The coil of a feeder's electromagnet needs a former that insulates it from the iron. It slides over the middle leg of an E-shaped core, 64 x 32 mm in section, with a slot on each side 16 mm wide and 48 mm deep. The coil has 850 turns of 0.71 mm enamelled wire, runs on half-waves of 230 V and gives off about 20 W. After winding, epoxy is poured round it, 2 mm thick over the wire, with a band of tape as the outer wall. Nothing may stand out past the core's pole faces. 200 are wanted each year.

With 200 a year a mould would not pay, so the former is printed in PA12 powder, which insulates and needs no supports for its two cheeks.

Its tube is 64.4 x 32.4 mm inside, 0.2 mm clear of the leg all round, with 1.5 mm walls. The length is 46 mm, so it ends 2 mm below the pole faces. The cheeks are 1.5 mm thick as well, which leaves 43 mm for the wire.

The slot decides the rest. A build of 12 mm gives 43 x 12 = 516 mm² for the winding. Side by side, the wires need 850 x 0.71² = 428 mm² and room for their enamel, so the layers must be laid neatly. The cheeks reach 2 mm further, to 95.4 x 63.4 mm. They hold the tape while the epoxy is poured, and still clear the slot's outer wall by 0.3 mm.

CAD program (CadQuery, mm):

```python
"""Bobbin."""

import cadquery as cq

CORE_LEG = 32
CORE_STACK = 64
BOBBIN_L, BOBBIN_WALL, COIL_BUILD, POTTING_T = 46, 1.5, 12, 2
BOBBIN_TUBE = (CORE_STACK + 0.4 + 2 * BOBBIN_WALL, CORE_LEG + 0.4 + 2 * BOBBIN_WALL)
BOBBIN_CHEEK = (*(size + 2 * (COIL_BUILD + POTTING_T) for size in BOBBIN_TUBE), 6)

tube = (
    cq.Workplane("XY")
    .rect(*BOBBIN_TUBE)
    .extrude(BOBBIN_L)
    .edges("|Z")
    .fillet(BOBBIN_WALL)
)

cheek_l, cheek_w, cheek_r = BOBBIN_CHEEK
cheek = (
    cq.Workplane("XY")
    .rect(cheek_l, cheek_w)
    .extrude(BOBBIN_WALL)
    .edges("|Z")
    .fillet(cheek_r)
)

bore = cq.Workplane("XY").rect(CORE_STACK + 0.4, CORE_LEG + 0.4).extrude(BOBBIN_L)

result = (
    tube
    .union(cheek)
    .union(cheek.translate((0, 0, BOBBIN_L - BOBBIN_WALL)))
    .cut(bore)
)
```
